People rest cans and tools on the narrow step of a mower's rear box. That wears through the coat of a large body, welded from 3 mm sheet, which cannot easily be coated again. A replaceable rub strip should take the wear.
- The step is level, with a flat 30 mm deep between two bends.
- It should protect at least the middle 550 mm of the step's width.
- The step has two M5 threads, 580 mm apart and 17.5 mm behind the start of the flat.
- A throttle case overhangs the step with 8 mm beneath it. Leave at least 3 mm there.
- Rain, petrol drips and grit.
- One per machine, 300 a year, changed with a hex key.

Hard wear and petrol point to steel rather than plastic or rubber, and S235 of 3.04 mm is the sheet the step is already cut from. Under the throttle case it leaves 5 mm.

The strip is 600 mm long and 28 mm wide, with its holes 16.5 mm behind its front edge. It lies wholly on the step's flat, 1 mm clear of each bend, so it cannot rock. Standing 3 mm proud, it takes the wear of whatever lies flat across it. A strip 16 mm wide, with its holes midway across its width, would leave 9.5 mm of the flat bare in front: a slim tool there would still rub the coat, and a can whose middle stood ahead of the strip would tip onto the front bend. A can still tips if its middle stands ahead of the 28 mm strip, but there the flat itself has only 1 mm left. Put on back to front, the strip would run 4 mm into the rear bend and not lie flat, so the mistake shows.

Two 5.5 mm holes, 10 mm from the ends, take the M5 screws. Their heads are 9.5 mm across and fit within the width. Corners of 3 mm radius keep the ends from catching a sleeve. It is laser cut and powder coated; when the coat has gone, the strip is cheap to replace.

CAD program (OpenSCAD, mm):

```openscad
// Step strip.
//
// The origin is midway between its screws, on its underside, and x runs to the rear.

$fn = 96;

t_body = 3.04;
clear_5 = 5.5;  // clearance hole
sides = [-1, 1];  // left, right
step_strip = [28, 600];
step_strip_front = 16.5;  // from its front edge to its screws, so that it covers the step's flat
step_screws = [for (s = sides) [0, s * (step_strip[1] / 2 - 10)]];

module rounded_rectangle(size, r) {
    offset(r) offset(delta = -r) square(size, center = true);
}

linear_extrude(t_body)
    difference() {
        translate([step_strip[0] / 2 - step_strip_front, 0])
            rounded_rectangle(step_strip, 3);
        for (p = step_screws)
            translate(p) circle(d = clear_5);
    }
```
